This part carries two winding spindles, 520 mm apart, through 100 mm of feed. From its middle line and front edge (x/y, mm), it rests on four rail blocks at ±160/40 and 168, each with M5 threads on 32 × 36 and grease ports at y 8 and 200. On top stand spindle housings at ±260, with M8 screws at ±52/20 and 110 and 6 mm dowels at ±52/65; the motor's M6 screws are at −8.6 and 107.4/111, an idler's at −102 and −78/132. Below hang the ball nut's bracket (M6, ±51/13 and 33) and a stop lug (M6, −244 and −216/188). Screens cover the front edge, with M4 screws at x ±90, ±182, ±205 and ±315, 6 below the top face. Housing feet lie 12 mm above the blocks; a 98 mm pulley, centred 41 mm above the feet at 260/148 to 168, draws off rearward. Fully back, a drive bracket 120 mm wide stands at y 158. We build 120 yearly.

The neighbours leave exactly 12 of thickness, so stiffness has to come from the material. Steel is three times as stiff as aluminium at that thickness, and the spindles overhang the rails by 100. I use S235 plate, 650 × 208, machined all over on a portal mill so that blocks and housings sit on flat, parallel faces, and then blackened.

A notch in the rear edge, 250 wide and 65 deep, lets the plate run back past the drive bracket with 15 to spare.

The pulley reaches 8 below the top face. A window of 116 × 28 gives room to it and its belt, and a channel 8.6 deep runs from there to the rear edge, so the pulley draws off with the spindle in place.

Screws for the blocks, nut bracket and lug are counterbored from above, those of the idler from below. Housings and motor screw into through threads, and pressed dowels fix the housings' places. Tapped holes over the grease ports take nipples, and M4 threads in the front edge hold the screens.

The model, in build123d:

```python
"""Carriage. Its top is z = 0 and its front edge y = 0."""

import math
from build123d import *

def pm(size, middle=0):
    return (middle - size, middle + size)


def grid(xs, ys, zs):
    xs, ys, zs = [v if isinstance(v, (tuple, list)) else (v,) for v in (xs, ys, zs)]
    return [(x, y, z) for x in xs for y in ys for z in zs]


def spread(centres, pattern):
    """A pattern of points about each centre."""
    return [(x + u, y + v, z + w) for x, y, z in centres for u, v, w in pattern]


def pitch_radius(pitch, teeth):
    return pitch * teeth / (2 * math.pi)


def belt_centres(pitch, first, second, length):
    r1, r2 = pitch_radius(pitch, first), pitch_radius(pitch, second)
    free = length - math.pi * (r1 + r2)
    return (free + math.sqrt(free ** 2 - 8 * (r1 - r2) ** 2)) / 4


UP = (0, 0, 1)
DOWN = (0, 0, -1)
RIGHT = (1, 0, 0)
BACK = (0, 1, 0)
SIDES = (-1, 1)
PITCH = {3: 0.5, 4: 0.7, 5: 0.8, 6: 1, 8: 1.25, 10: 1.5, 12: 1.75, 20: 2.5}
TAP_DRILL = {3: 2.5, 4: 3.3, 5: 4.2, 6: 5, 8: 6.8, 10: 8.5, 12: 10.2, 20: 17.5}
CLEAR = {3: 3.4, 4: 4.5, 5: 5.5, 6: 6.6, 8: 9, 10: 11}
COUNTERBORE = {4: (8, 4.5), 5: (10, 5.5), 6: (11, 6.5), 8: (15, 9), 10: (18, 11)}
DOWEL_DEPTH = 9
DOWEL_SEAT = 5.97
TABLE_Z = 800
STATION_X = 260
STATIONS = (-STATION_X, STATION_X)
BLOCKS = {20: (30, 4.6, 44, 77.5, 36, 32, 5, 6), 15: (28, 4.3, 34, 61.4, 26, 26, 4, 5)}
GREASE_PORTS = {20: 32, 15: 25}
PULLEY_MID = 18
MOTOR_BELT = (5, 24, 60, 635)
IDLER_Z = 39
IDLER_BRACKET_T = 12
IDLER_SCREW_X = 12
FEED_RAIL_X = 160
FEED_BLOCK_YS = (412, 540)
RAIL_BED_H = 22
CARRIAGE_Z, CARRIAGE_T, CARRIAGE_YS = TABLE_Z + RAIL_BED_H + BLOCKS[20][0], 12, (372, 580)
DECK_Z = CARRIAGE_Z + CARRIAGE_T
NUT_Y = 415
NUT_BRACKET_SCREWS = grid(pm(51), pm(10, NUT_Y - 20), 0)
FEED_STOP_X = -230
LUG_Y = 560
STOP_HOLE = 14
HATCH_SCREW_XS = (-182, -90, 90, 182)
BAY_SCREEN_XS = (205, 315)
BAY_SCREEN_SCREW_XS = HATCH_SCREW_XS + tuple(side * x for side in SIDES for x in BAY_SCREEN_XS)
SPINDLE_HOUSING_L = 130
PULLEY_YS = (512, 540)
SPINDLE_SCREWS, SPINDLE_DOWELS = grid(pm(52), (20, SPINDLE_HOUSING_L - 20), 0), grid(pm(52), SPINDLE_HOUSING_L / 2, 0)
LINK_IDLER_X = -90
LINK_IDLER_Y = PULLEY_YS[1] + PULLEY_MID - 9 - IDLER_Z
FLYER_MOTOR_X, FLYER_MOTOR_Y = STATION_X - belt_centres(*MOTOR_BELT), 498
MOTOR_FOOT_XS = (42, 74)
MOTOR_FOOT_T = 10
MOTOR_FOOT_SCREWS = grid(pm(sum(MOTOR_FOOT_XS) / 2, FLYER_MOTOR_X), FLYER_MOTOR_Y - 15, DECK_Z + MOTOR_FOOT_T)
PULLEY_WINDOW = ((184, STATION_X + 40), (PULLEY_YS[0] + 4, PULLEY_YS[1] + 4))  # in the carriage, for the large pulley and its belt
PULLEY_WAY_HALF, PULLEY_WAY_DEPTH = 30, 8.6  # the pulley draws off rearward through this channel


def at(x=0, y=0, z=0, way=UP, turn=0):
    """A place whose z axis points along way."""
    return Plane((x, y, z), x_dir=BACK if way[0] else RIGHT, z_dir=way).location * Rot(0, 0, turn)


def each(points, way=UP, turn=0):
    return [at(*p, way, turn) for p in points]


def block(xs, ys, zs, mode=Mode.ADD):
    with Locations((min(xs), min(ys), min(zs))):
        Box(*(abs(b - a) for a, b in (xs, ys, zs)), align=Align.MIN, mode=mode)


def notch(xs, ys, zs):
    block(xs, ys, zs, Mode.SUBTRACT)


def rounded(xs, ys, zs, radius, mode=Mode.ADD, plane=Plane.XY):
    """A block with round upright corners."""
    with BuildSketch(plane.offset(min(zs))) as outline:
        with Locations((sum(xs) / 2, sum(ys) / 2)):
            RectangleRounded(abs(xs[1] - xs[0]), abs(ys[1] - ys[0]), radius)
    extrude(outline.sketch, abs(zs[1] - zs[0]), mode=mode)


def pocket(xs, ys, zs, radius, plane=Plane.XY):
    rounded(xs, ys, zs, radius, Mode.SUBTRACT, plane)


def prism(corners, zs, plane=Plane.XY, mode=Mode.ADD):
    """An outline drawn on plane and extruded; a third number rounds that corner."""
    with BuildSketch(plane.offset(zs[0])) as outline:
        with BuildLine():
            Polyline(*[c[:2] for c in corners], close=True)
        make_face()
        for c in corners:
            if len(c) > 2:
                fillet(outline.vertices().sort_by_distance((*c[:2], 0))[0], c[2])
    extrude(outline.sketch, zs[1] - zs[0], dir=plane.z_dir, mode=mode)


def boss(points, way, diameter, length, mode=Mode.ADD):
    with Locations(*each(points, way)):
        Cylinder(diameter / 2, length, align=(Align.CENTER, Align.CENTER, Align.MIN), mode=mode)


def drill(points, way, diameter, depth):
    boss(points, way, diameter, depth, Mode.SUBTRACT)


def tap(points, way, size, depth):
    """Blind threads, whose core holes run on for three pitches."""
    drill(points, way, TAP_DRILL[size], depth + 3 * PITCH[size])
    drill(points, way, size, depth)


def grease_ways(points, way, depth):
    """Threads for M6 nipples, drilled on through to the blocks' ports."""
    drill(points, way, TAP_DRILL[6], depth)
    drill(points, way, 6, 7)


def counterbore(points, way, size, depth, sunk=None):
    """Clearance holes for cap screws whose heads lie under the face."""
    drill(points, way, CLEAR[size], depth)
    drill(points, way, COUNTERBORE[size][0], sunk or COUNTERBORE[size][1])


def block_holes(size, z):
    return grid(pm(BLOCKS[size][5] / 2), pm(BLOCKS[size][4] / 2), z)


front, depth = CARRIAGE_YS[0], CARRIAGE_YS[1] - CARRIAGE_YS[0]
with BuildPart() as plate:
    half = [(STATION_X + 65, 0), (STATION_X + 65, depth, 5), (125, depth, 5), (125, depth - 65, 12)]
    prism(half + [(-c[0], *c[1:]) for c in half[::-1]], (-CARRIAGE_T, 0))
    counterbore([(x + u, y + v - front, 0) for x, y, z in grid(pm(FEED_RAIL_X), FEED_BLOCK_YS, 0) for u, v, w in block_holes(20, 0)], DOWN, 5, CARRIAGE_T)
    counterbore([(x, y - front, 0) for x, y, z in NUT_BRACKET_SCREWS + grid(pm(STOP_HOLE, FEED_STOP_X), LUG_Y, 0)], DOWN, 6, CARRIAGE_T)
    drill([(x + u, v, 0) for x in STATIONS for u, v, w in SPINDLE_SCREWS], DOWN, 8, CARRIAGE_T)
    drill(spread(grid(STATIONS, 0, 0), SPINDLE_DOWELS), DOWN, DOWEL_SEAT, DOWEL_DEPTH - 1)
    grease_ways(grid(pm(FEED_RAIL_X), [y + side * GREASE_PORTS[20] - front for y, side in zip(FEED_BLOCK_YS, SIDES)], 0), DOWN, CARRIAGE_T)
    counterbore(grid(pm(IDLER_SCREW_X, LINK_IDLER_X), LINK_IDLER_Y - IDLER_BRACKET_T / 2 - front, -CARRIAGE_T), UP, 6, CARRIAGE_T)
    drill([(x, y - front, 0) for x, y, z in MOTOR_FOOT_SCREWS], DOWN, 6, CARRIAGE_T)
    pocket(PULLEY_WINDOW[0], [y - front for y in PULLEY_WINDOW[1]], (-CARRIAGE_T, 0), 8)
    notch(pm(PULLEY_WAY_HALF, STATION_X), (PULLEY_YS[1] - front, depth), (-PULLEY_WAY_DEPTH, 0))
    tap(grid(BAY_SCREEN_SCREW_XS, 0, -CARRIAGE_T / 2), BACK, 4, 10)

result = plate.part
```
